When a battery pack is pushed home in a robot, this part stops it and keeps its front end from lifting. The pack is 140 mm wide and 72 mm high, weighs 3.4 kg, has edges rounded to 4 mm and slides forward on a flat tray floor. Taking the floor and the pack's front face as datum, two M5 screws go down through the tray 15 mm ahead of that face, 14 mm to each side of the centre, and the tray ends 23 mm ahead of it. Electrical boxes hang 88 mm above the floor. A careless shove may put 100 N on the part at any height. 150 a year, indoors.

One strip bent to a Z does both jobs: a foot under the screws, a wall against the pack's face, and a lip over its top. It is 3 mm S235, 50 mm wide, laser cut and zinc plated.

The worst shove lands at the top of the wall, 72 mm up. 100 N there gives 7.2 N m in the foot. At the two screw holes 39 x 3 mm of it is left, so that is 123 MPa, well under the 235 MPa yield.

The lip's underside is 72.4 mm above the floor, so the pack slides under it with 0.4 mm to spare, and it reaches 18 mm back over the pack. Its top is at 75.4 mm, clear of the boxes above.

The bend under the lip has a 3 mm inner radius, smaller than the pack's 4 mm edge, so the pack meets the flat wall and not the curve. The foot is 23 mm long and ends with the tray.

The model, in CadQuery:

```python
"""Battery stop. About the middle of the tray's floor. The battery slides in under its lip."""

import cadquery as cq

CLEAR = {3: 3.4, 4: 4.5, 5: 5.5, 6: 6.6, 8: 9}  # clearance holes; a hole of the thread's own size is tapped
BATTERY = (140, 146, 72)
TRAY_PLAY = 0.4
STOP_T, STOP_W, STOP_LIP, TRAY_SCREWS = 3, 50, 18, [(x, -88) for x in (14, -14)]

near = cq.selectors.NearestToPointSelector

y, lip = -BATTERY[1] / 2, BATTERY[2] + TRAY_PLAY
foot = TRAY_SCREWS[0][1] - 8
stop = (
    cq.Workplane("YZ")
    .polyline([
        (foot, 0), (y, 0), (y, lip), (y + STOP_LIP, lip),
        (y + STOP_LIP, lip + STOP_T), (y - STOP_T, lip + STOP_T), (y - STOP_T, STOP_T), (foot, STOP_T),
    ])
    .close()
    .extrude(STOP_W / 2, both=True)
    # inside of the bends
    .edges(near((0, y - STOP_T, STOP_T)) + near((0, y, lip)))
    .fillet(STOP_T)
    # outside of the bends
    .edges(near((0, y, 0)) + near((0, y - STOP_T, lip + STOP_T)))
    .fillet(2 * STOP_T)
)
screws = cq.Workplane("XY").pushPoints(TRAY_SCREWS).circle(CLEAR[5] / 2).extrude(STOP_T)

result = stop.cut(screws)
```
